- Last gear of a sealed wheel drive, fixed to the wheel's shaft.
- All positions in mm along the shaft, from the inner end of the gear teeth.
- Mating gear: 38 teeth, module 1.5, 20 degrees, teeth from 0 to 7, centre distance 64.5.
- Shaft: 17.02 mm in diameter, shoulder at 12. It has a 5 x 5 x 10 key with round ends, centred at 6 and standing 2 mm out.
- Case walls at -0.5 and 7.5. Beyond 8 the gear may reach into a bearing cap with a 32 mm bore.
- Peak torque 10.3 N m, both ways, 29 rpm, in grease.
- Weight counts, since the robot is carried by hand.
- 480 a year.

With 38 teeth opposite and 64.5 mm between centres, this gear has 48 teeth and is 75 mm over the tips. The tooth force is 10.3 / 0.036 = 286 N, about 66 MPa at the root of a 7 mm face. 16MnCr5, hobbed and case-hardened, resists wear in grease that nobody changes often.

The shaft's shoulder is 5 mm beyond the teeth. A 28 mm hub bridges that distance, clears the cap's bore by 2 mm all round and gives the key its full length. The bore is 17 mm, so the gear is pressed on and the key only backs up the fit. Over the 2.3 mm keyway the hub keeps 3.2 mm of wall.

A solid disc would be needlessly heavy. Five windows between radii of 15 and 30 mm leave spokes 4 mm wide and a 4.1 mm rim under the teeth. At peak torque each spoke carries 69 N at the rim.

The part in CadQuery (millimetres):

```python
"""Wheel gear."""

import math
import cadquery as cq

ARM_MODULE = 1.5
WHEEL_TEETH = 48
EDGE = 0.4  # lead-in of seats and edge break of turned pieces
ARM_GEAR_AT = 88
ARM_GEAR_W = 7
SPOKES = 5
SPOKE_W = 4
SPOKE_R = 3.2
WHEEL_WINDOWS = (15, 30)
WHEEL_SEAT_D = 17
WHEEL_GEAR_HUB = (28, 100)
GEAR_KEY = (5, 10)


def polar(r, angle):
    return r * math.cos(math.radians(angle)), r * math.sin(math.radians(angle))


def turned_blank(tip, hub, seat, width, long, edge=EDGE, root=0.6):
    """Gear disc and hub with a bore, with its edges broken; root rounds the inside corner."""
    return (
        cq.Workplane("XZ")
        .moveTo(seat + edge, 0)
        .lineTo(tip - edge, 0)
        .lineTo(tip, edge)
        .lineTo(tip, width - edge)
        .lineTo(tip - edge, width)
        .lineTo(hub + root, width)
        .tangentArcPoint((-root, root))
        .lineTo(hub, long - edge)
        .lineTo(hub - edge, long)
        .lineTo(seat + edge, long)
        .lineTo(seat, long - edge)
        .lineTo(seat, edge)
        .close()
        .revolve(360, (0, 0, 0), (0, 1, 0))
    )


def key_depths(width):
    """DIN 6885: depth in the shaft and in the hub."""
    return {4: (2.5, 1.8), 5: (3, 2.3)}[width]


def keyway(d, width, long):
    return cq.Workplane("XY").box(d / 2 + key_depths(width)[1], width, long, centered=(False, True, False))


def backlash(module):
    return max(0.06, round(0.07 * module + 0.01, 2))


def flank(module, teeth):
    """Radius and half the tooth's angle along a 20 degree involute, from root to tip."""
    pitch, involute = module * teeth / 2, lambda a: math.tan(a) - a
    base, root = pitch * math.cos(math.radians(20)), pitch - 1.25 * module
    start = max(base, root)
    radii = [start + (pitch + module - start) * (k / 4) ** 1.4 for k in range(5)]
    at_base = (math.pi * module - backlash(module)) / (4 * pitch) + involute(math.radians(20))
    return root, [(r, math.degrees(at_base - involute(math.acos(base / r)))) for r in radii]


def toothed_ring(module, teeth, width):
    """The gaps between the teeth, joined by a ring beyond the tips; a tooth points along +x."""
    root, side = flank(module, teeth)
    step, tip, beyond = 360 / teeth, side[-1], side[-1][0] + 0.3 * module
    ring = cq.Workplane("XY").circle(beyond + module).moveTo(*polar(root, -side[0][1]))
    for a in (k * step for k in range(teeth)):
        rise = [polar(r, a - half) for r, half in side]
        fall = [polar(r, a + half) for r, half in side[::-1]]
        ring = (
            ring.spline(rise[1:], includeCurrent=True)
            .lineTo(*polar(beyond, a - tip[1]))
            .lineTo(*polar(beyond, a + tip[1]))
            .lineTo(*fall[0])
            .spline(fall[1:], includeCurrent=True)
            .threePointArc(polar(root, a + step / 2), polar(root, a + step - side[0][1]))
        )
    return ring.close().extrude(width)


def spoke_window(inner, outer, long):
    """One of the windows between a gear's spokes; it lies about +x."""
    at_inner, at_outer = (180 / SPOKES - math.degrees(math.asin(SPOKE_W / 2 / r)) for r in (inner, outer))
    return (
        cq.Workplane("XY")
        .moveTo(*polar(inner, -at_inner))
        .threePointArc((inner, 0), polar(inner, at_inner))
        .lineTo(*polar(outer, at_outer))
        .threePointArc((outer, 0), polar(outer, -at_outer))
        .close()
        .extrude(long)
        .edges("|Z")
        .fillet(SPOKE_R)
    )


def tip_d(module, teeth):
    return module * (teeth + 2)


def make_wheel_gear():
    long = WHEEL_GEAR_HUB[1] - ARM_GEAR_AT
    gear = turned_blank(tip_d(ARM_MODULE, WHEEL_TEETH) / 2, WHEEL_GEAR_HUB[0] / 2, WHEEL_SEAT_D / 2, ARM_GEAR_W, long)
    gear = gear.cut(toothed_ring(ARM_MODULE, WHEEL_TEETH, ARM_GEAR_W))
    gear = gear.cut(keyway(WHEEL_SEAT_D, GEAR_KEY[0], long))
    window = spoke_window(*WHEEL_WINDOWS, ARM_GEAR_W)
    for k in range(SPOKES):
        gear = gear.cut(window.rotate((0, 0, 0), (0, 0, 1), k * 360 / SPOKES))
    return gear


result = make_wheel_gear()
```
